Seal the joint between a motor housing and the hollow pedestal that carries its power socket, to IP65 and against oil splash. 6,000 a year.

Everything is measured from the middle of the pedestal, x across the motor and y along it. The foot is 46 mm in x by 61 mm in y, with 4 mm corners and 3 mm walls. Four M3 screws pass down through columns at the corners of a 31.75 mm square.

Four bare metal feet, 3 x 5.5 mm, stand at x = ±5 and y = ±25. They must touch the housing, since they earth the socket, and they hold the joint open by 0.8 mm. The power leads go through a hole at y = 9, whose grommet has a 22 mm flange lying on the housing.

The metal feet fix the gap at 0.8 mm, so a 1 mm nitrile sheet is squeezed by 20 % however hard the screws are pulled. Nitrile stands the oil, and a flat shape can be cut on a simple steel-rule die.

The outside follows the pedestal's foot. Inside, one opening of 23 x 56.7 mm serves for everything that must pass. It leaves 0.5 mm a side at the grommet's 22 mm flange and 0.6 mm beyond the feet at each end. The gasket and the pedestal both have 3.4 mm holes on M3 screws, so they can shift 0.4 mm against each other. The other 0.2 mm at each end allows for a steel-rule die that cuts the opening up to 0.4 mm short. An opening of 22.15 x 55.9 mm would leave 0.075 mm a side at the flange and 0.2 mm at the feet, and a foot could then stand on rubber instead of the housing. Separate little windows for the feet would leave thin strips that tear.

The four screw holes are 3.4 mm. Between each of them and the opening 2.7 mm of rubber remains, and the rim at the ends is 2.15 mm wide, enough for a 1 mm sheet.

CAD program (CadQuery, mm):

```python
"""Pedestal gasket."""

import cadquery as cq

CLEAR = {3: 3.4, 4: 4.5, 5: 5.5, 6: 6.6, 8: 9}
GASKET_T = 1
PEDESTAL_FOOT = (46, 61)
PEDESTAL_R = 4
GROMMET_FLANGE = (22, 1.5)
EARTH_FOOT = (3, 5.5)
EARTH_FOOT_PITCH = (10, 50)
FLANGE_ROOM, FOOT_ROOM = 1, 1.2  # both sides together: the screws' play and the die's error
SHELLS = {
    22: dict(flange=41.3, holes=31.75, thread=34.9, rear=33, ring=40.5, mouth=27, pin=3.6, pins=[(4, 7.5, 45)]),
    20: dict(flange=38.1, holes=29.36, thread=31.75, rear=30, ring=37.3, mouth=28.5, pin=1.6, pins=[(1, 0, 0), (5, 4.6, 90), (11, 9.4, 90)]),  # 17 pins in even rings
}


pitch = SHELLS[22]["holes"]
window = (
    cq.Workplane("XY")
    .rect(GROMMET_FLANGE[0] + FLANGE_ROOM, EARTH_FOOT_PITCH[1] + EARTH_FOOT[1] + FOOT_ROOM)
    .extrude(GASKET_T)
    .edges("|Z")
    .fillet(PEDESTAL_R)
)
gasket = (
    cq.Workplane("XY")
    .rect(*PEDESTAL_FOOT)
    .extrude(GASKET_T)
    .edges("|Z")
    .fillet(PEDESTAL_R)
    .cut(window)
    .faces(">Z")
    .workplane(origin=(0, 0, GASKET_T))
    .rarray(pitch, pitch, 2, 2)
    .hole(CLEAR[3])
)

result = gasket
```
